Each end of a crane girder bolts to the side of an end truck. Design the plate on the girder that makes this joint. Heights are from the runway rail's head, widths from the girder's centreline.

- The truck's pad is 760 mm wide, from 90 to 510 mm high, and tapped for ten M24 bolts: at ±335 mm, at heights 130, 215, 300, 385 and 470.
- Two 16 mm dowels fix the position, at (−335, 257.5) and (+335, 342.5).
- The girder's webs have their outer faces at ±275. Its bottom flange is 600 mm wide, from 70 to 90 high. Its seat rests on the truck at 550 and carries the weight.
- The plate keeps the bridge square: 43 kN m in plan if one drive pushes alone.
- Stay at least 30 mm above the rail head. 80 a year.

Since the seat carries the weight, this plate is sized for the squaring moment. The bolt rows are 670 mm apart, so 43 kN m puts 64 kN on a row. That force acts 60 mm outside the web and bends the plate by 3.8 kN m. Over a height of 500 mm, 25 mm of S355 sees 74 MPa.

The plate is 760 mm wide to match the pad, which leaves 45 mm from bolt centre to edge. It runs from 50 to 550 mm: up to the underside of the seat, and 20 mm below the girder's flange for a fillet weld.

The bolt holes are 26 mm, to allow for welding distortion. The dowels then set the true position, so their 16 mm holes are reamed after welding. They sit between bolts, at different heights on the two sides. The outline and bolt holes are cut from plate in one setting.

The part in CadQuery (millimetres):

```python
"""Joint plate."""

import cadquery as cq

CLEAR = {3: 3.2, 6: 6.6, 8: 9, 10: 11, 12: 13.5, 16: 17.5, 20: 22, 24: 26}
TRUCK_DEPTH, TRUCK_LOW = 500, 50
PAD_LENGTH, PAD_Z = 760, 300
JOINT_BOLTS = [(y, PAD_Z + 85 * k) for y in (-335, 335) for k in range(-2, 3)]  # M24
JOINT_DOWELS = [(-335, PAD_Z - 42.5), (335, PAD_Z + 42.5)]
DOWEL_D = 16
JOINT_T = 25

result = (
    cq.Workplane("XY")
    .moveTo(0, TRUCK_LOW + TRUCK_DEPTH / 2)
    .rect(PAD_LENGTH, TRUCK_DEPTH)
    .extrude(JOINT_T)
    .pushPoints(JOINT_BOLTS)
    .circle(CLEAR[24] / 2)
    .cutBlind(JOINT_T)
    .pushPoints(JOINT_DOWELS)
    .circle(DOWEL_D / 2)
    .cutBlind(JOINT_T)
)
```
